- First gear on the drive motor of a small robot's wheel; 200,000 a year, two per robot.
- Shaft: 2 mm steel with a knurled end, reaching 7.5 mm from the motor's face. A 1.6 mm plate lies against that face.
- Mating gear: acetal, module 0.5, 48 teeth, profile shift −0.3, centre distance 15 mm. Its teeth lie 3 to 6 mm from the motor's face.
- Reduction: 4 to 1.
- Duty: 6,100 rpm at 2.2 mN m, in either direction, with stalls at 9 mN m. Greased, in a closed case.

A 4 to 1 step against 48 teeth gives 12 teeth. Unshifted, so few teeth would be undercut, since the limit at 20° is 17. A shift of +0.3 avoids that, and with the mate's −0.3 the centre distance stays at 15 mm.

At a stall the tooth force is 9 / 3 = 3 N. Over the 3 mm of shared face, with a form factor of 0.3, the root stress is 3 / (3 × 0.5 × 0.3) = 7 MPa, which is low for PA6. Nylon is chosen because the mate is acetal, and unlike plastics wear better together.

The pinion is 4 mm long, 0.5 mm more than its mate at each end, so small errors in pressing depth do no harm. Its 1.94 mm bore grips the knurl, with 1.55 mm of material left under the teeth. It is a plain shape for a multi-cavity mould.

CAD program (CadQuery, mm):

```python
"""Wheel pinion. Z = 0 is its end toward the motor, 2.5 mm from the motor's face."""

import math
import cadquery as cq

SIDES = (-1, 1)  # left, right
MODULE = 0.5
PINION = 12
SHIFT = 0.3
GEAR_FACES = (3, 4, 6)
PIN_D = 2


def tan(degrees):
    return math.tan(math.radians(degrees))


def polar(r, degrees):
    return (r * math.cos(math.radians(degrees)), r * math.sin(math.radians(degrees)))


def teeth(module, count, shift):
    """Involute spur teeth of 20 degrees with 0.15 module of backlash in a pair; one tooth stands on +X."""
    pitch = module * count / 2
    base, tip, root = pitch * math.cos(math.radians(20)), pitch + module * (1 + shift), pitch - module * (1.25 - shift)
    roll = lambda r: math.tan(a := math.acos(min(base / r, 1))) - a
    half = lambda r: math.degrees((math.pi / 2 - 0.075 + 2 * shift * tan(20)) / count + roll(pitch) - roll(r))
    low = max(base, root)
    radii = (low, low + 0.4 * (tip - low), tip)
    outline = cq.Workplane("XY")
    for k in range(count):
        at = k * 360 / count
        up, down = ([polar(r, at + s * half(r)) for r in radii] for s in SIDES)
        foot, heel = polar(root, at - half(low)), polar(root, at + half(low))
        outline = outline.lineTo(*foot) if k else outline.moveTo(*foot)
        outline = (
            outline.lineTo(*up[0])
            .threePointArc(up[1], up[2])
            .lineTo(*down[2])
            .threePointArc(down[1], down[0])
            .lineTo(*heel)
        )
    return outline.close()


result = (
    teeth(MODULE, PINION, SHIFT)
    .extrude(GEAR_FACES[0] + 1)
    .faces(">Z")
    .workplane(origin=(0, 0, 0))
    .hole(PIN_D - 0.06)
)
```
